- One of a gripper's two fingers, which move parallel to each other.
- Datum: the pivot on the crank's end; y toward the fingertip, x away from the other finger. A guiding link pivots at (-8, 18). Both are M3 bolts, and the link's eye has a radius of 4.2.
- With the jaws shut, the gripper's centre line is at x = -13. The rubber grips should then be pressed together by a little under 1 mm.
- Grip: a bought rubber cap for flat bar 6 x 2, outside 8.4 wide and 24 long, with a 2 mm end.
- Force on the grip: 31 N at most on things up to 50 wide, across the finger.
- 3,000 a year, left and right together.

The cap asks for a 6 x 2 bar, so the whole finger is laser-cut from 2 mm 5052-H32. Being flat, it turns over to serve as left or right.

The bar's middle lies at x = -9.2. The cap's face is then at -9.2 - 4.2 = -13.4, which is 0.4 past the centre line, so the two caps squeeze each other by 0.8.

The tip is at y = 45. The cap covers 22 of the bar, back to y = 23, just clear of the link's eye, which ends at 22.2. A longer finger would only add leverage.

With 31 N at the very tip, the bar just beyond the eye sees 31 x 22.8 / (2 x 6² / 6) = 59 MPa. The heel is a slot shape of radius 4.2 round two 3.2 holes, and the tip's corners are rounded by 1 so that the cap slides on. It is anodised black.

CAD program (CadQuery, mm):

```python
"""Finger."""

import math
import cadquery as cq

T = 2
LINK_OFF, FINGER_W, EYE_R = (-8, 18), 6, 4.2  # from a crank's pivot, and from its end
FINGER_TIP = (LINK_OFF[0] - EYE_R + FINGER_W / 2, 45)  # with the cranks straight, the two caps are squeezed by 0.8
BUSH_BORE = 3.2


def make_finger():
    x, y = LINK_OFF
    heel = (
        cq.Workplane("XY")
        .center(x / 2, y / 2)
        .slot2D(math.hypot(x, y) + 2 * EYE_R, 2 * EYE_R, math.degrees(math.atan2(y, x)))
        .extrude(T)
    )
    finger = (
        cq.Workplane("XY")
        .center(FINGER_TIP[0], (FINGER_TIP[1] + y) / 2)
        .rect(FINGER_W, FINGER_TIP[1] - y)
        .extrude(T)
        .edges("|Z and >Y")
        .fillet(1)
    )
    return (
        heel.union(finger)
        .faces(">Z")
        .workplane(origin=(0, 0, 0))
        .pushPoints([(0, 0), LINK_OFF])
        .hole(BUSH_BORE)
    )


result = make_finger()
```
